A hollow shaft brings a belt pulley's torque, 1.6 N m at most and up to 4,000 rpm, into a strain-wave reducer; 40 a year. Heights count from the inner face of the reducer's cam toward the pulley. The cam has a 15 H7 bore from 0 to 9.5 mm, and its hub runs on to 14. A ball bearing 15 × 24 × 5 follows up to 19. The pulley, bored 15, reaches from 19, where a 0.5 mm boss meets the bearing's inner ring, to 43.5 and has two M3 set screws at 22.5, 90° apart. Its belt has its middle at 34.5, on a pitch circle of 28.6 mm. A fixed cable mouth, 13.6 mm across, dips into the pulley down to 39.5. Through the middle runs a slowly turning 10 mm tube, on which a 10 × 19 × 5 bearing must support the shaft's inner end. Behind the cam 14 mm are free.

The tube sets the size: an 11 mm bore clears it by 0.5 mm all round, and the 15 mm bores outside leave a 2 mm wall. At 1.6 N m that wall sees only 3.4 MPa of shear, and the belt's pull, some 220 N at 18 mm from the bearing's middle, bends it with 17 MPa. The cam's press fit loads it far more: at its tightest, 0.034 mm in H7/r6, it presses with 105 MPa and puts 450 MPa of hoop compression on the shaft's bore. C45 takes the grinding well, but yields at 430 MPa even when quenched and tempered. So the shaft is made of 42CrMo4, quenched and tempered, which bears 750 MPa, two thirds more than the fit asks, and grinds as well. It is turned from bar bought in that state, so no hardening warps it afterwards.

Behind the cam the shaft widens to a bell, 23 mm across and 7 long. It houses the small bearing in a ground seat of 18.99 mm, and its shoulder stops the cam. Under the cam alone the shank is ground to 15.03, so the press fit carries the torque. Beyond 9.5 mm it is 15.00, and the cam slides over that length easily; bearing and pulley sit there too.

Two flats, 0.5 deep, meet the set screws. The shaft ends at 38.5, 1 mm short of the cable mouth.

The part in build123d (millimetres):

```python
"""Input shaft bend 25, of 42CrMo4, quenched and tempered. z counts from the reducer's output face; the brief's zero, the inner face of the cam, lies at z = 37."""

import math
from collections import namedtuple
from build123d import *

LEAD_IN = 0.5
HUB_PRESS = 0.03  # goes onto a ground step that carries torque into a bought hub, H7/r6
BEARING_FIT = 0.01  # on ground seats: the grip of an outer ring, and the play of a ring that floats
ENCODER_BOND = 0.03  # comes off the ground seat of an encoder ring (bore H7), for retaining compound
Gear = namedtuple("Gear", "ratio torque od width cup pitch_d pcd count m screw boss bore flex_pcd flex_count flex_m web ring inner out_pcd out_m clear cap dowel moment")
GEAR = {  # cup sets of the catalogue sizes, each with its bolted output bearing and the tilting moment that this bears for good
    25: Gear(160, 108, 85, 10, 22.5, 63.5, 75, 12, 4, 45, 40, 20, 30, 8, 6, 14.5, 85, 62, 48, 6, 66, 89, (5, 16), 156),
    20: Gear(160, 49, 70, 7.5, 20, 50.8, 62, 12, 3, 40, 32, 16, 24, 8, 5, 12, 70, 50, 38, 5, 53, 72, (4, 12), 91),
    17: Gear(100, 39, 60, 6.5, 18.5, 43.2, 54, 12, 3, 40, 27, 11, 19, 6, 5, 12, 62, 42, 32, 4, 46, 60, (3, 10), 64),
}
STACK = {size: g.web + g.cup + g.width for size, g in GEAR.items()}  # up to the back of the circular spline
GEAR_WALL, CAP_THICK = 3, 6
TUBE_EDGE = 0.2
SHAFT_D, SHAFT_BORE, BELL_D, BELL_LENGTH = 15, 11, 23, 7
WAVE_SEAT, WAVE_SETBACK = SHAFT_D + HUB_PRESS, 0.5  # on the input shaft, under the generator's cam alone; that cam, from the back of the spline
TUBE_BEARING = (10, 19, 5)
TUBE_SEAT = TUBE_BEARING[1] - BEARING_FIT
Frameless = namedtuple("Frameless", "od stack gap_d bore torque can screw_pcd brake")
FRAMELESS = {70: Frameless(70, 18, 51, 40, 1.25, 85, 78, 1.5), 50: Frameless(50, 14, 35, 26, 0.42, 60, 55, 0.8)}
MOTOR_OF = {25: 70, 20: 50, 17: 50}
STATOR_AT = 15
REAR_ROOM, SHIELD_THICK, BRAKE_THICK, ENCODER_THICK = 10, 6, 16, 9
BRAKE_BORE, BRAKE_HUB_AT = 14, 0.5  # of the brake's hub; its shoulder, from the brake's flange
BRAKE_SEAT = BRAKE_BORE + HUB_PRESS  # on the input shaft
ROTOR_RING = (30, 13, 4)
ROTOR_RING_AT = 1.5
SHAFT_TIP = ROTOR_RING[1] - ENCODER_BOND
CAN_LENGTH = {od: STATOR_AT + m.stack + REAR_ROOM for od, m in FRAMELESS.items()}
MOTOR_LENGTH = {od: length + SHIELD_THICK + BRAKE_THICK + ENCODER_THICK for od, length in CAN_LENGTH.items()}
MOTOR_SHAFT = 8
SHAFT_FLAT = 0.5  # for a pulley's set screws
SET_SCREWS = {SHAFT_D: (5, (0, 90)), MOTOR_SHAFT: (8, (0,))}  # by the pulley's bore: length, angles
PULLEY_AT = GEAR_WALL + CAP_THICK + 0.5  # from the back of the spline
HUB_LENGTH = {15: 6, 9: 6, 6: 5}  # by the belt's width
HUB_OUTSIDE = (6,)  # these belts run close to the link, which leaves the board its room
PULLEY_LENGTH = {width: hub + width + 3 for width, hub in HUB_LENGTH.items()}
SHAFT_SHORT = {25: 5, 20: 5, 17: 0}
Bend = namedtuple("Bend", "out top centres belt plate cover_r cover_wall cover_top motor motor_length pilot motor_pcd motor_m torque board_at")
BEND = {  # axes 2, 4 and 6; heights count from the middle of the arm; motor faces: NEMA 24, and the 40 servo face
    25: Bend(56, 118, 120, 15, 12, 30, 2.5, 167, 60, 166, 38.1, 66.7, 4, 1.27, 73),
    20: Bend(46, 99, 120, 9, 8, 30, 2.5, 133, 42, 182, 30, 46, 3, 0.5, 79),
    17: Bend(29, 75, 177, 6, 8, 27, 2, 106, 40, 128, 30, 46, 3, 0.32, 70),
}
CUT = Mode.SUBTRACT


def on_x(x, way=1):
    """The plane at x with the coordinates (y, z); turned round, (-y, z)."""
    return Plane((x, 0, 0), (0, way, 0), (way, 0, 0))


def corners_of(x, y):
    return [(-x, -y), (x, -y), (x, y), (-x, y)]


def outline(plane, corners):
    """A polygon; a corner (u, v, r) is rounded."""
    with BuildSketch(plane) as sketch:
        Polygon(*[tuple(c[:2]) for c in corners], align=None)
        for u, v, r in [c for c in corners if len(c) == 3 and c[2]]:
            fillet(sketch.vertices().sort_by_distance((u, v, 0))[0], r)
    return sketch.sketch


def prism(plane, corners, depth, mode=Mode.ADD):
    extrude(outline(plane, corners), abs(depth), dir=plane.z_dir * math.copysign(1, depth), mode=mode)


def turned(profile, plane=Plane.XY, mode=Mode.ADD):
    """Revolves (diameter, height) points about the plane's normal."""
    section = Plane(plane.origin, plane.x_dir, -plane.y_dir)
    revolve(outline(section, [(d / 2, *rest) for d, *rest in profile]), Axis(plane.origin, plane.z_dir), mode=mode)


def pulley_top(size):
    """From the output face."""
    return STACK[size] + PULLEY_AT + PULLEY_LENGTH[BEND[size].belt]


def brake_face(size):
    """From the output face."""
    return STACK[size] + CAN_LENGTH[MOTOR_OF[size]] + SHIELD_THICK


def shaft_end(size, belt):
    """Rear end of an input shaft, from the output face."""
    return pulley_top(size) - SHAFT_SHORT[size] if belt else STACK[size] + MOTOR_LENGTH[MOTOR_OF[size]] - 3


def shaft_seats(size, belt):
    """The ground steps of an input shaft, as (diameter, from, to): wave generator, brake hub and encoder ring each slide up to their own, and stop on a shoulder."""
    steps = [] if belt else [brake_face(size) + BRAKE_HUB_AT, brake_face(size) + BRAKE_THICK + ROTOR_RING_AT]
    heights = [GEAR[size].web + GEAR[size].cup, STACK[size] - WAVE_SETBACK, *steps, shaft_end(size, belt)]
    return list(zip((WAVE_SEAT, SHAFT_D, BRAKE_SEAT, SHAFT_TIP), heights, heights[1:]))


def stepped(seats, edge):
    """The outline of such steps, each with a lead-in at its far end."""
    return [corner for d, low, high in seats for corner in ((d, low), (d, high - edge), (d - 2 * edge, high))]


def flat_length(size):
    return HUB_LENGTH[BEND[size].belt] - 1


def flat_face(size, angle):
    """The flat of a bend's input shaft on which a set screw bears."""
    return Plane(Rot(0, 0, angle) * on_x(SHAFT_D / 2 - SHAFT_FLAT).location * Pos(0, STACK[size] + PULLEY_AT + hub_height(BEND[size].belt), 0))


def hub_height(width):
    """The middle of a pulley's hub, over its underside."""
    return PULLEY_LENGTH[width] - HUB_LENGTH[width] / 2 if width in HUB_OUTSIDE else HUB_LENGTH[width] / 2


size = 25
belt = True

(_, shoulder, neck), *shank = shaft_seats(size, belt)
mouth, end, seat = shoulder - BELL_LENGTH, shaft_end(size, belt), TUBE_SEAT
with BuildPart() as shaft:
    turned([(seat + 2 * LEAD_IN, mouth), (BELL_D, mouth), (BELL_D, shoulder), (WAVE_SEAT, shoulder), (WAVE_SEAT, neck), *stepped(shank, LEAD_IN if belt else TUBE_EDGE), (SHAFT_BORE, end),
            (SHAFT_BORE, mouth + TUBE_BEARING[2] + 0.5), (seat - 3, mouth + TUBE_BEARING[2] + 0.5), (seat - 3, mouth + TUBE_BEARING[2]), (seat, mouth + TUBE_BEARING[2]), (seat, mouth + LEAD_IN)])
    for angle in SET_SCREWS[SHAFT_D][1] if belt else ():
        prism(flat_face(size, angle), corners_of(SHAFT_D / 2, flat_length(size) / 2), SHAFT_FLAT, CUT)

result = shaft.part
```
